The rear opening of a robot's base is closed by a panel that also carries all its connections. Origin: centre of the power inlet; y across, z up, mm.

- Base: flat face, ±50 wide, z from -47 to 50, upper corners bevelled from (±50, 34) to (±40, 49). M4 threads at (±39, -39) and (±33, 41). The opening behind is 84 × 66.
- Inlet: flange 43 × 93 and 4 thick; its body passes through, 27 × 57. Four M4 × 8 screws at (±16, ±41.5). The base's wall is right behind them, with holes 5 wide and 2 deep for their tips. The inlet's two levers are 47 wide, and 49 at their pins, which lie 10 off the panel.
- Two air fittings and a signal socket, M12 threads, up to 16.2 across, with nuts inside.
- A bracket inside, held by M3 screws at (28.5, ±14), carries a circuit board and the cable clamp.
- The plug is pulled and levered by hand.
- Dry hall. 300 a year.

The inlet's screws decide the thickness. They lie outside the opening, with the casting behind them, so there is no room for nuts. The panel has to hold the threads itself: 4 mm of mild steel gives M4 nearly six turns, and an M4 × 8 screw through the 4 mm flange ends flush.

It stays flat, so it is cut by laser, tapped in a jig and zinc plated. The outline is 92 wide and 93.5 high, with the upper corners cut back inside the base's bevels.

The inlet's window is 35 × 65 mm, 4 mm clear of its body all round. Air fittings and socket stand in a column at y = -33, 19 mm apart. That leaves 2.8 mm between fittings 16.2 across, over 3 mm to the inlet's flange and 1.4 mm to its levers. The bracket's screws take the other side.

The part in CadQuery (millimetres):

```python
"""Back panel, seen from outside: x is the brief's y, y is up from 60 below the inlet's centre, and z = 0 lies on the base."""

import cadquery as cq

CLEAR = {3: 3.4, 4: 4.5, 5: 5.5, 6: 6.6, 8: 9.0}

PANEL_SCREWS = [(side * y, z) for y, z in ((39, 21), (33, 101)) for side in (-1, 1)]
INLET_Z = 60
INLET_CUT_OUT = (35, 65)
INLET_SCREWS = [(y, INLET_Z + z) for y in (-16, 16) for z in (-41.5, 41.5)]
BACK_T = 4
BACK_PANEL = [(-46, 13.5), (46, 13.5), (46, 95), (37, 107), (-37, 107), (-46, 95)]
BACK_PORTS = [(-33, INLET_Z + z) for z in (-19, 0, 19)]  # user socket, air, air
PORT = 12.2
TRAY_X = 28.5
TRAY_SCREWS = [(TRAY_X, INLET_Z + z) for z in (-14, 14)]
INLET_TAPS = 4

inlet_cut_out = (
    cq.Workplane("XY")
    .center(0, INLET_Z)
    .rect(*INLET_CUT_OUT)
    .extrude(BACK_T)
    .edges("|Z")
    .fillet(2)
)

panel = (
    cq.Workplane("XY")
    .polyline(BACK_PANEL)
    .close()
    .extrude(BACK_T)
    .edges("|Z")
    .fillet(3)
    .cut(inlet_cut_out)
    .faces(">Z")
    .workplane(origin=(0, 0, 0))
    .pushPoints(PANEL_SCREWS)
    .hole(CLEAR[4])
    .pushPoints(TRAY_SCREWS)
    .hole(CLEAR[3])
    .pushPoints(BACK_PORTS)
    .hole(PORT)
    .pushPoints(INLET_SCREWS)
    .hole(INLET_TAPS)
)

result = panel
```
